A robot's track beam must be held down on its floor plate on the side where the drive passes. The plate's top is z = 0 and the edge of the beam's foot x = 0. The foot is 13 mm high at its edge and rises inward at 1 in 4. The plate is 10 mm thick, ends 45 mm outside the foot, and has an M8 thread 19 mm outside it. Anchor nuts on washers 30 mm across stand 48 mm to either side of that thread. A guard under the moving drive passes 44 mm above the plate, over clamp and screw head. When the robot runs into its end buffers, the foot is pulled up with about 3 kN near one clamp. Indoor use; 440 a year.

With 44 mm under the guard and an 8 mm screw head on top, the clamp can be little over 30 mm high. I make it 31 mm, which leaves 5 mm of air.

It is a bridge: a 9 mm heel on the plate, a toe cut to the foot's 1 in 4 slope, and an arch between them that clears the foot's corner. The screw pulls between the two. About 30% of its force reaches the toe, so 15 kN in the M8 holds the foot with 4.5 kN.

At the screw hole the bridge is 22 mm deep and 36 mm wide net. The 4.5 kN at a 30 mm lever gives about 47 MPa, so S235 is ample. The 45 mm width fits between the anchor nuts. The whole shape is one profile, milled from the side, then drilled 9 mm. The nose slopes down and has 4 mm radii.

CAD program (build123d, mm):

```python
"""Low clamp. x = 0 is the screw's axis, z = 0 the plate's top; the foot's edge lies at x = 19 and the foot runs on toward +x."""

from build123d import *

UP = (0, 0, 1)
CLEAR = {3: 3.4, 4: 4.5, 5: 5.5, 6: 6.6, 8: 9, 10: 11, 12: 13.5, 16: 17.5}
FOOT_W = 140
FOOT_T = 13
FOOT_SLOPE = 1 / 4
HEEL_L = 34
CLAMP_X = 89
CLAMP_W = 45
CLAMP_HEEL = 9
CLAMP_TOE = (27, 40)
CLAMP_BROW = 23
CLAMP_NOSE_R = 4
LOW_CLAMP_H, LOW_CLAMP_ARCH, LOW_CLAMP_M = 31, (9, 14), 8  # the outer clamps, which the pinion passes over


def facing(points, way):
    """A place at each point, with its z along way."""
    return [Plane(origin=point, z_dir=way).location for point in points]


def drill(points, way, d, depth):
    """Holes into a face that looks along way."""
    with Locations(*facing(points, way)):
        Cylinder(d / 2, depth, align=(Align.CENTER, Align.CENTER, Align.MAX), mode=Mode.SUBTRACT)


def corner_at(shape, point):
    return shape.vertices().sort_by_distance(point)[0]


seat_z = 0
arch = LOW_CLAMP_ARCH
top = LOW_CLAMP_H
m = LOW_CLAMP_M

heel, brow = (CLAMP_HEEL - HEEL_L / 2, seat_z), (CLAMP_BROW, top)
toe, tip = ((x, FOOT_T + FOOT_SLOPE * (x - CLAMP_X + FOOT_W / 2)) for x in CLAMP_TOE)
with BuildPart() as clamp:
    with BuildSketch(Plane.XZ) as side:
        with BuildLine():
            Polyline(toe, tip, brow, (-HEEL_L / 2, top), (-HEEL_L / 2, seat_z), heel)
            ThreePointArc(heel, arch, toe)
        make_face()
        fillet([corner_at(side, tip), corner_at(side, brow)], CLAMP_NOSE_R)
    extrude(amount=CLAMP_W / 2, both=True)
    drill([(0, 0, top)], UP, CLEAR[m], top)

result = clamp.part
```
